A small gearbox drives each wheel of a robot vacuum. This double gear is its last intermediate step, greased and running at about 230 rpm. Heights in mm are from the case's outer floor face.

- It turns on a fixed 2 mm steel pin between bosses that end at 2.15 and 12.55.
- Driven by a nylon pinion: 12 teeth, module 0.6, shift +0.3, at 13.2 mm centres, teeth from 8.6 to 12.8. Ratio 12:32.
- Drives a nylon gear: 29 teeth, module 0.8, shift −0.3, on the opposite side at 16 mm centres, teeth from 2.4 to 8.4. Ratio 11:29.
- As drawn, the driving pinion points a tooth at this gear, and the driven gear a gap.
- Peak torque on the driven gear: 0.33 N m.
- 200,000 a year.

Both mates are nylon, so acetal is the choice: the unlike pair wears less, and it slides well on a steel pin. At this number the two sets of teeth are moulded as one piece, which needs no joint between them.

The load comes from the driven gear: 0.33 N m at 11.6 mm is 28 N on the small teeth. They are 6.5 mm wide, and over the 6 mm in mesh the root sees about 20 MPa. Sharp corners at the roots can double that stress and start cracks, so the pinion has a root radius of 0.2 mm and the wheel one of 0.15 mm; both stay clear of the mates' tips. Eleven teeth would be undercut, so the pinion has a shift of +0.3; its root then leaves 2.6 mm of wall round the bore. The 32-tooth wheel is 3.6 mm wide with a shift of −0.3, which keeps the centres standard.

The bore is 2.12 mm for free running. Length is 10.1 mm, which leaves 0.15 at each boss. A ring recess 1.2 deep in the wheel's face thins the web to 2.4 mm and limits sinking.

The part in FreeCAD (millimetres):

```python
"""Third gear."""

import math
import FreeCAD as App
import Part
from FreeCAD import Vector

DRAFT = 0.7
PIN_D = 2  # ISO 2338 pin on which the gear turns
STAGES, SHIFT = [(0.5, 12, 34), (0.5, 12, 34), (0.6, 12, 32), (0.8, 11, 29)], 0.3  # module, pinion and wheel: 56.4 to 1, greased
PINION_Z, GEAR_Z = [(3.2, 8.2), (8, 15.5), (8.6, 12.8), (2.3, 8.8)], [(5.4, 8), (12.8, 15.4), (8.8, 12.4), (2.4, 8.4)]  # heights of each stage's teeth from the case's outer floor face


def polar(radius, angle, z):
    return Vector(radius * math.cos(math.radians(angle)), radius * math.sin(math.radians(angle)), z)


def toothed(module, teeth, shift, start, end, turn=0):
    """Involute teeth, 20 degrees, with 0.1 module of thinning and root radii of a quarter module; a tooth points along +x before the turn."""
    pitch, angle = module * teeth / 2, math.radians(20)
    base, tip, root = pitch * math.cos(angle), pitch + module * (1 + shift), pitch - module * (1.25 - shift)

    def involute(a):
        return math.tan(a) - a

    def half(r):
        return math.degrees((math.pi / 2 + 2 * shift * math.tan(angle) - 0.1) / teeth + involute(angle) - involute(math.acos(min(base / r, 1))))

    radii = [base, (base + tip) / 2, tip]
    step = 360 / teeth
    edges = []
    for k in range(teeth):
        at = turn + k * step
        up = [polar(r, at - half(r), start) for r in radii]
        down = [polar(r, at + half(r), start) for r in radii[::-1]]
        feet = [polar(root, a, start) for a in (at - half(root), at + half(root), at + step - half(root))]
        edges += [
            Part.LineSegment(feet[0], up[0]).toShape(),
            Part.Arc(*up).toShape(),
            Part.LineSegment(up[2], down[0]).toShape(),
            Part.Arc(*down).toShape(),
            Part.LineSegment(down[2], feet[1]).toShape(),
            Part.LineSegment(feet[1], feet[2]).toShape(),
        ]
    solid = Part.Face(Part.Wire(edges)).extrude(Vector(0, 0, end - start))
    corners = [
        e for e in solid.Edges
        if abs(e.Vertexes[0].Z - e.Vertexes[-1].Z) > 0.01
        and math.hypot(e.CenterOfMass.x, e.CenterOfMass.y) < root + 0.01
    ]
    return solid.makeFillet(module / 4, corners)


def pinion_teeth(stage):
    module, teeth, _ = STAGES[stage]
    return toothed(module, teeth, SHIFT, *PINION_Z[stage])


def wheel_teeth(stage):
    module, _, teeth = STAGES[stage]
    return toothed(module, teeth, -SHIFT, *GEAR_Z[stage], 180 + 180 / teeth)


def compound_gear(stage):
    gear = wheel_teeth(stage).fuse(pinion_teeth(stage + 1)).removeSplitter()
    start = min(GEAR_Z[stage][0], PINION_Z[stage + 1][0])
    end = max(GEAR_Z[stage][1], PINION_Z[stage + 1][1])
    radius, lead = (PIN_D + 0.12) / 2, 0.2
    bore = Part.makeCylinder(radius, end - start, Vector(0, 0, start))
    mouth = Part.makeCone(radius + lead, radius, lead, Vector(0, 0, start))
    return gear.cut(bore).cut(mouth)


# Ring-shaped recess in the top of the wheel, wider at its mouth
depth = 1.2
flare = depth * math.tan(math.radians(DRAFT))
floor = Vector(0, 0, GEAR_Z[2][1] - depth)
recess = Part.makeCone(7, 7 + flare, depth, floor).cut(Part.makeCone(7 - 4.4, 7 - 4.4 - flare, depth, floor))

result = compound_gear(2).cut(recess)
Part.show(result)
```
